Between a welding robot's tool flange and its torch collision sensor, a spacer must carry the sensor 15 mm in front of an insulating disc.

- Disc side: flat face of 51 mm diameter with a spigot of 24.95 mm, 4 mm long.
- Sensor side: flat face of 76 mm diameter with a spigot of 24.97 mm, 4 mm long.
- Four M6 screws on a 40 mm circle pass from the sensor through to the flange, at 45° to the dowel. They are earthed, while the spacer may become live: keep at least 0.8 mm of air round them.
- A 6 mm insulating dowel passes through on the same circle.
- Loads: 51 N m bending, 34 N m twist; each screw clamps with about 9 kN.
- Spatter, 0 to 45 °C. Weight counts against the robot's payload.
- 400 a year.

Everything here lies round one axis, so the spacer is a turned ring. 6061-T6 keeps it light.

One 25 mm bore runs right through and centres both spigots, so disc and sensor share an axis without a second fit. The outside is 52 mm, just over the disc's edge.

The screw holes are 8 mm, which leaves 1 mm of air round each M6 and 2 mm of metal outside it. The dowel's hole is only 6.1 mm, so that the spacer can't turn on its spigots and close that air; the sensor takes its angle from the dowel itself.

Each clamped face is about 1,280 mm², so four screws press it with 36,000 / 1,280 = 28 MPa, far below yield. The five holes are drilled in a jig.

CAD program (CadQuery, mm):

```python
"""Sensor adapter. z runs along the flange's axis, from the robot's wrist centre: the disc's face lies at z = 138, the sensor's at z = 153."""

import cadquery as cq

LEAD = 0.5

FLANGE_CIRCLE = 40
FLANGE_RECESS = 25
FLANGE_PIN = 6
DISC_END, ADAPTER, ADAPTER_END = 138, 52, 153
ADAPTER_HOLE = 8  # keeps the adapter clear of the screws


adapter = (
    cq.Workplane("XY", origin=(0, 0, DISC_END))
    .circle(ADAPTER / 2)
    .circle(FLANGE_RECESS / 2)
    .extrude(ADAPTER_END - DISC_END)
    .faces("|Z")
    .edges()
    .chamfer(LEAD)
)

adapter = (
    adapter.faces(">Z")
    .workplane(origin=(0, 0, ADAPTER_END))
    .polarArray(FLANGE_CIRCLE / 2, 45, 360, 4)
    .hole(ADAPTER_HOLE)
    .pushPoints([(FLANGE_CIRCLE / 2, 0)])
    .hole(FLANGE_PIN + 0.1)
)

result = adapter
```
